A truck's tiller swivels on an upright column and must stop at 90 degrees to each side, even when someone pulls its handle with 400 N at 0.4 m from the axis. The stop turns with a steel plate whose underside is 17 mm above the fixed bearing housing; on that housing stands a half rim, 13 mm high, between radii of 23.5 and 31 mm, whose two end faces lie in one plane, 6 mm behind the axis. The column's collar is 31 mm in diameter, and 200 stops are needed a year.

A block 12 mm wide matches the rim's offset: 6 mm on each side of its middle line. So it meets one end face at +90 degrees and the other at -90, and needs no adjustment.

It is 16 mm long, from the collar to just past the rim's outer edge, and so uses the rim's full width. At 15 mm high it hangs 2 mm clear of the housing and overlaps the rim by 11 mm.

The pull makes 160 N m, or 5.9 kN at a radius of 27 mm. At its root the block bends with 5,900 x 9.5 / (16 x 12² / 6) = 146 MPa, which S235 bears.

With no holes or curves, it is sawn from flat bar and welded under the plate.

CAD program (CadQuery, mm):

```python
"""Stop lug."""

import cadquery as cq

LUG_L = 16
LUG_W = 12
LUG_H = 15

result = cq.Workplane("XY").box(LUG_L, LUG_W, LUG_H, centered=(True, True, False))
```
